An electric cylinder needs its rod end closed. Zero is the barrel's end face, and up is outward.

The barrel has an 80 mm bore, is 104 mm across its ribs, and has six M6 threads on Ø92. A Ø40 rod slides through at up to 500 mm/s. It runs in a bought bush, 40 × 44 × 20, behind a wiper of 40 × 50 × 5. Below, a polyurethane buffer ring, Ø70.6 outside and 53 mm in the bore, has its upper face at −4 mm and must be held there. In an overrun the piston squeezes it with up to 37 kN, and then the piston's Ø50 neck strikes your part through the ring. The fork on the rod's end comes down to 51 mm at worst.

The hall is dusty, and the barrel has to stay clean inside. We need 180 a year.

Everything here is round and must share the rod's axis, so the cap is turned from a 6061 slug, with its pilot and the bush's seat in one chucking.

The pilot enters the barrel by 7 mm. In its end is a Ø70 recess, 3 mm deep, that holds the buffer, pressed in on adhesive with 0.6 mm of interference, and puts its face at −4 mm. The Ø44 bush seat follows, then a 2 mm lip with a Ø41 bore, and the wiper's seat at the top. Stacked like that, bush and wiper need a cap 24 mm high, well below the fork.

Outside, a Ø108 rim covers the barrel's ribs and a cone leads up to Ø62, with both ends blended to 5 mm.

The 37 kN pulls on six M6 screws, 6.2 kN each, which class 8.8 bears. Their heads are sunk to 4 mm above the joint; the metal under each shears at 6,200 / (π × 10 × 4) = 49 MPa.

The model, in CadQuery:

```python
"""Front cap."""

import cadquery as cq

SLIP = 0.05
LEAD_IN = 0.5
CLEAR = {2.5: 2.9, 3: 3.4, 4: 4.5, 5: 5.5, 6: 6.6, 8: 9, 10: 10.5, 16: 18}
HEAD_ROOM = {5: 9.5, 6: 11, 16: 26}
ROD_BUSH = (40, 44, 20)
WIPER = (40, 50, 5)
CAP_ROUND = 5
RIB_PCD = 92
CAP_D, CAP_RIM, CAP_TOP_D, CAP_H, CAP_GRIP = 108, 6, 62, 24, 4
BORE = 80
CAP_PILOT = 7
BUFFER_D = 70
BUFFER_SEAT = 3
CAP_LIP_D, CAP_LIP = 41, 2
ROD_BUSH_TOP = CAP_H - WIPER[2] - CAP_LIP

seat = BUFFER_SEAT - CAP_PILOT
pilot_r = (BORE - SLIP) / 2

outline = [
    (BUFFER_D / 2, -CAP_PILOT + LEAD_IN),
    (BUFFER_D / 2 + LEAD_IN, -CAP_PILOT),
    (pilot_r - LEAD_IN, -CAP_PILOT),
    (pilot_r, -CAP_PILOT + LEAD_IN),
    (pilot_r, 0),
    (CAP_D / 2 - LEAD_IN, 0),
    (CAP_D / 2, LEAD_IN),
    (CAP_D / 2, CAP_RIM),
    (CAP_TOP_D / 2, CAP_H),
    (WIPER[1] / 2 + LEAD_IN, CAP_H),
    (WIPER[1] / 2, CAP_H - LEAD_IN),
    (WIPER[1] / 2, CAP_H - WIPER[2]),
    (CAP_LIP_D / 2, CAP_H - WIPER[2]),
    (CAP_LIP_D / 2, ROD_BUSH_TOP),
    (ROD_BUSH[1] / 2, ROD_BUSH_TOP),
    (ROD_BUSH[1] / 2, seat + LEAD_IN),
    (ROD_BUSH[1] / 2 + LEAD_IN, seat),
    (BUFFER_D / 2, seat),
]

cap = (
    cq.Workplane("XZ")
    .polyline(outline)
    .close()
    .revolve(360, (0, 0), (0, 1))
    .edges("%CIRCLE")
    .filter(lambda e: (round(2 * e.radius()), round(e.Center().z)) in ((CAP_D, CAP_RIM), (CAP_TOP_D, CAP_H)))
    .fillet(CAP_ROUND)
)

result = (
    cap.copyWorkplane(cq.Workplane("XY", origin=(0, 0, CAP_H)))
    .polarArray(RIB_PCD / 2, 0, 360, 6)
    .cboreHole(CLEAR[6], HEAD_ROOM[6], CAP_H - CAP_GRIP)
)
```
